We need the outer cover for the right-hand drive of a hip exoskeleton, where it meets door frames, rocks and rain (IP54). Heights are from the drum's rim, which is 74 mm across. Inside the rim a plate stands 0.8 mm high, with five small posts whose outer sides lie on a 69.9 mm circle. A rubber ring of 1 mm section lies round the plate, 72.4 mm over its outside.

A 61 mm circuit board reaches up to 7.7 mm, with solder joints on top. Three 2.3 mm holes come up through the drum at a radius of 33.4 mm, at 62, 180 and 298 degrees. They take 2.2 x 25 mm screws, whose heads bear 18 mm below the rim, on the drum's outside. In the side at 270 degrees, the wearer needs a push button of 10.7 x 2.9 mm and a light bar of 12.8 x 3.0 mm, both centred 3.3 mm up, the button 13.5 mm from the middle toward the 180-degree side and the light bar 3 mm the other way. 10,000 a year.

A moulded cup in PA6 takes knocks without cracking and needs no insulation over the board. It stands 11.7 mm above the rim, with a 1.8 mm top, which leaves 2.2 mm over the board for solder joints.

Its 70 mm bore drops over the five posts and centres on them. Round the foot a rebate of 72.8 mm, 0.8 mm high, presses the 1 mm rubber ring by 0.2 mm while the cap's edge sits hard on the rim. That edge is only 0.6 mm thick there; above it the side wall is 2 mm.

Three bosses inside take thread-forming screws from below, so the cap's outside has no screw heads and no screw holes. The drum's holes do need sealing, for they lead from the weather to the inside of the rubber ring: each screw head must be seated in sealant.

The bosses' 1.8 mm pilot holes end 7.7 mm up, close under the chamfer. Flat ends would leave only 0.4 mm of wall there, which is too thin where rocks strike. So the last 1.5 mm of each hole tapers to 0.6 mm across, which leaves 0.8 mm and still clears the screw's point. Button and light get windows of 11 x 3.2 and 13 x 3.2 mm. Both are cut straight in the same direction, not radially, so one slide in the mould forms the two. A broad chamfer leads from the side to a flat face 61 mm across.

The part in CadQuery (millimetres):

```python
"""Right cap. Z = 0 lies 30.3 below the drum's rim; Z runs up, and X toward 0 degrees."""

import math
import cadquery as cq

DRAFT = 1.0
DRUM_D, DRUM_T = 74, 42
RIM_Z = 30.3
PLATE_Z = 29.6
PLATE_T = 1.5
PLATE_TOP = PLATE_Z + PLATE_T
SCREW_R = 33.4
CAP_SCREW_ANGLES = (62, 180, 298)
CAP_FACE_D, CAP_CHAMFER_Z, CAP_WALL, CAP_BORE, SEAL_REBATE_D = 61, 36.5, 1.8, 70, 72.8
WINDOW_Z, WINDOW_H = 33.6, 3.2
BUTTON_X = -13.5
BUTTON_L = 11
LIGHT_X = 3
LIGHT_L = 13


def polar(r, angle):
    return r * math.cos(math.radians(angle)), r * math.sin(math.radians(angle))


def turn(*points):
    """Revolves a half section of (radius, z) about Z."""
    return cq.Workplane("XZ").polyline(points).close().revolve(360, (0, 0, 0), (0, 1, 0))


def cones(d0, d1, z0, z1, spots):
    """A cone at each spot, d0 across at z0 and d1 across at z1."""
    cone = cq.Solid.makeCone(d0 / 2, d1 / 2, z1 - z0)
    return (
        cq.Workplane("XY", origin=(0, 0, z0))
        .pushPoints(spots)
        .eachpoint(lambda loc: cone.moved(loc), useLocalCoordinates=True)
    )


CAP_SCREW_SPOTS = [polar(SCREW_R, a) for a in CAP_SCREW_ANGLES]


def cap_window(x, length):
    """The opening for the button or the light bar, cut in from outside the rim."""
    return (
        cq.Workplane("XZ", origin=(x, -20, WINDOW_Z))
        .rect(length, WINDOW_H)
        .extrude(20)
        .edges("|Y")
        .fillet(1.2)
    )


def cap_room():
    """The cap's inside, less the screw posts."""
    r, top = CAP_BORE / 2, DRUM_T - CAP_WALL
    room = turn(
        (0, RIM_Z - 1),
        (r, RIM_Z - 1),
        (r, PLATE_TOP),
        (r - 0.15, CAP_CHAMFER_Z - 0.9),
        (CAP_FACE_D / 2 - 0.7, top),
        (0, top),
    )
    post_wide = 4.6 + 2 * (DRUM_T - PLATE_TOP) * math.tan(math.radians(DRAFT))
    return room.cut(cones(4.6, post_wide, PLATE_TOP, DRUM_T, CAP_SCREW_SPOTS))


def make_left_cap():
    r = DRUM_D / 2
    cap = turn(
        (0, RIM_Z),
        (r, RIM_Z),
        (r - 0.15, CAP_CHAMFER_Z - 0.3),
        (r - 0.6, CAP_CHAMFER_Z - 0.3),
        (r - 0.6, CAP_CHAMFER_Z + 0.2),
        (CAP_FACE_D / 2 + 0.4, DRUM_T - 0.4),
        (CAP_FACE_D / 2, DRUM_T - 0.4),
        (CAP_FACE_D / 2 - 0.2, DRUM_T),
        (0, DRUM_T),
    )
    seal_rebate = cq.Workplane("XY", origin=(0, 0, RIM_Z)).circle(SEAL_REBATE_D / 2).extrude(PLATE_TOP - RIM_Z)
    pilots = (
        cq.Workplane("XY", origin=(0, 0, PLATE_TOP))
        .pushPoints(CAP_SCREW_SPOTS)
        .circle(1.8 / 2)
        .extrude(DRUM_T - 5.5 - PLATE_TOP)
    )
    tips = cones(1.8, 0.6, DRUM_T - 5.5, DRUM_T - 4, CAP_SCREW_SPOTS)  # tapered from 1.8 across, to leave 0.8 of wall under the chamfer
    return cap.cut(cap_room()).cut(seal_rebate).cut(pilots).cut(tips)


cap = make_left_cap()
for x, length in ((BUTTON_X, BUTTON_L), (LIGHT_X, LIGHT_L)):
    cap = cap.cut(cap_window(x, length))

result = cap
```
